- Upright in the side truss of an unmanned helicopter's steel frame; it also holds up the wall between engine and fuel tank.
- Heights count from the top face of the lower longeron, a steel tube 25 wide. The upper longeron, also 25 wide, has its underside at 622.5.
- A cross tube 25 square meets the inboard face at 523.5.
- The wall is 0.5 mm stainless sheet behind the post. It must come off for service. Its 5.5 mm holes lie on the post's centre line at 55.5, 275.5 and 485.5.
- Brackets with up to 5 kg of pumps and small tanks are welded to the outboard side.
- Load: about 5 kN along the post, push or pull, at 3.5 g.
- Engine bay heat on one side, damp air all round.
- 80 a year.

The post has to fill 622.5 mm between two tubes and take 5 kN. I saw it square from 25 mm S355 tube with a 1.2 mm wall. It is as wide as the longerons, so all the faces line up in the jig and brackets butt squarely against it.

Strength is no problem: about 110 mm² of steel, less a 7 mm hole, gives some 49 MPa, and a strut this short yields before it buckles. The thin wall is still easy to weld.

It can't hold a thread, though: 1.2 mm is one and a half turns of M5. So the rear face gets three 7 mm holes for blind rivet nuts, at 55.5, 275.5 and 485.5. They go through that wall only, which leaves the front wall whole. The wall then screws on and off from the engine side. Paint follows welding.

The part in CadQuery (millimetres):

```python
"""Firewall post, drawn lying down: x runs up it from the top face of the lower longeron, and -z is its rear face."""

import cadquery as cq

RIVET_NUTS = {5: (7, 10, 1, 12), 6: (9, 12, 1, 14), 8: (11, 14, 1, 16), 10: (13, 17, 1, 19)}  # hole, head, its height, length behind it
SHAFT_Z = 1270  # the drive shaft's height above the ground, as are LOW_Z, TOP_Z and the screws' heights; CASE_TOP counts from the shaft
CASE_TOP = 54
TUBE = 25
WALL = 1.2
PAD_T = 12
LOW_Z = 652
TOP_Z = SHAFT_Z + CASE_TOP - PAD_T - TUBE / 2
LOW_TOP = LOW_Z + TUBE / 2
TOP_UNDER = TOP_Z - TUBE / 2
FIREWALL_SCREWS_Z = (720, 940, 1150)

TRUSS_H = TOP_UNDER - LOW_TOP

FIREWALL_POST_HOLES = [(z - LOW_TOP, 0) for z in FIREWALL_SCREWS_Z]

bore = (
    cq.Workplane("YZ")
    .rect(TUBE - 2 * WALL, TUBE - 2 * WALL)
    .extrude(TRUSS_H)
    .edges("|X")
    .fillet(WALL)
)
tube = (
    cq.Workplane("YZ")
    .rect(TUBE, TUBE)
    .extrude(TRUSS_H)
    .edges("|X")
    .fillet(2 * WALL)
    .cut(bore)
)

nut_holes = (
    cq.Workplane("XY", origin=(0, 0, -TUBE / 2))
    .pushPoints(FIREWALL_POST_HOLES)
    .circle(RIVET_NUTS[5][0] / 2)
    .extrude(WALL + 1)
)

result = tube.cut(nut_holes)
```
